- One pole of a 44.4 V battery set: it shares the current among eight motor circuits.
- Datum: the M8 bolt of the main fuse, which brings the current in at one end.
- Eight branch fuses or wire lugs, up to 12 mm wide and 1 mm thick, lie side by side on top, centred from 24 mm to 115 mm at 13 mm pitch. A ninth small lug sits at 128 mm. All nine are centred 2 mm to one side of the bolt's line along the bar, away from the main fuse's body and toward the wires. Each is held by an M5 × 10 screw with a 1.5 mm spring washer.
- It lies on an insulating plastic plinth, in a box 168 mm long inside.
- Current: 464 A at most, 180 A hovering.
- Indoors, with vibration. Six a year.

Copper flat bar of 16 × 8 mm, sawn to 159 mm, is nearly the whole part. The current is densest at the first 5 mm thread: at most 464/(11 × 8) = 5.3 A/mm². Over the whole length the bar would turn at most 4.6 W into heat, and hovering far less.

The 8 mm also suits the screws. Through a 1 mm blade an M5 × 10 with its washer reaches 7.5 mm deep, so it uses nearly the full thread and stops short of the plastic. Nine M5 threads are drilled and tapped right through in a jig, and a 9 mm hole takes the fuse's bolt.

Two 4 mm holes, 14 mm and 139 mm from the datum, hold the bar to its plinth. They lie outside the row of terminals, so it can be fixed before the wires come. The bar is tumbled and tinned, which keeps the contact faces from tarnishing.

The part in CadQuery (millimetres):

```python
"""Distribution block. One pole of a battery set: the main fuse's bolt at one end, and an M5 thread for each wire's fuse or lug.

The bar runs along y and lies on z = 0. The datum, the M8 bolt, stands at x = 0, y = -63; the wires leave toward -x."""

import cadquery as cq

M8_HOLE = 9
TAPPING_HOLE = 4
BUS_X = 176
BUS_W = 16
BUS_T = 8
BUS_FROM = -77
BUS_TO = 82
BUS_FEED_Y, BUS_SCREW_YS = -63, (-49, 76)
LANE_X, LANE_PITCH = 174, 13
LANE_YS = [-39 + LANE_PITCH * i for i in range(8)]  # one for each speed controller of a set
SPARE_Y = LANE_YS[-1] + LANE_PITCH  # for the common ground, or the monitor's lead
BUS_TAPS = [(LANE_X - BUS_X, y) for y in (*LANE_YS, SPARE_Y)]

block = (
    cq.Workplane("XY")
    .center(0, (BUS_FROM + BUS_TO) / 2)
    .rect(BUS_W, BUS_TO - BUS_FROM)
    .extrude(BUS_T)
)
top = block.faces(">Z").workplane(origin=(0, 0, BUS_T))
block = top.pushPoints(BUS_TAPS).hole(5)
block = (
    block.faces(">Z")
    .workplane(origin=(0, 0, BUS_T))
    .pushPoints([(0, BUS_FEED_Y)])
    .hole(M8_HOLE)
)
block = (
    block.faces(">Z")
    .workplane(origin=(0, 0, BUS_T))
    .pushPoints([(0, y) for y in BUS_SCREW_YS])
    .hole(TAPPING_HOLE)
)

result = block
```
